- Keeps fingers out of a hot-air outlet at the top of an outdoor cabinet's rear wall, with as little loss of air as possible.
- The wall has three windows side by side, each 236 wide and 160 mm high, 248 mm between centres. The screen lies flat on the wall's inside.
- The side walls' laps lie in the same plane, 375 mm to each side of the middle window's centre.
- Free area wanted: at least 0.085 m² in all. No 12 mm finger may pass.
- A hood outside keeps rain off. The air is damp at times, and may pass 120 °C for some minutes after an electrical fault.
- It carries no load but the draught and a touch.
- Needed: 200 a year.

Free area decides this part: the windows offer 0.113 m², and three quarters of that must stay open. Thin sheet allows narrow bars, so it is 304, 0.8 mm thick, which also stands the hot, damp air. A turret press punches the slots with one tool, and the sheet is levelled afterwards.

Each window gets 5 x 22 slots of 44 x 6 mm. That gives 330 x 264 mm² = 0.087 m². A finger of 12 mm is stopped by the 6 mm width. The bars left are 1.2 mm between long sides and 3 mm between ends.

The slot fields measure 232 x 157 mm, so they lie wholly within the windows and none is wasted behind the wall.

One sheet of 744 x 174 mm covers all three windows. It overlaps them by 6 mm at the ends and 7 mm above and below, enough to weld, and stays 3 mm clear of each lap.

The model, in build123d:

```python
"""Outlet screen."""

from build123d import *

SCREEN_T = 0.8
SCREEN_SLOT = (44, 6)
SCREEN_PITCH = (47, 7.2)
OUTLET_PITCH = 248
OUTLETS = 3
OUTLET_SCREEN, OUTLET_SLOTS = (744, 174), (5, 22)  # it leaves them 0.087 m2
size = OUTLET_SCREEN
openings = (OUTLET_PITCH, 0, OUTLETS, 1)
slots = OUTLET_SLOTS

with BuildPart() as screen:
    with BuildSketch():
        Rectangle(*size)
        with GridLocations(*openings), GridLocations(*SCREEN_PITCH, *slots):
            Rectangle(*SCREEN_SLOT, mode=Mode.SUBTRACT)
    extrude(amount=SCREEN_T)

result = screen.part
```
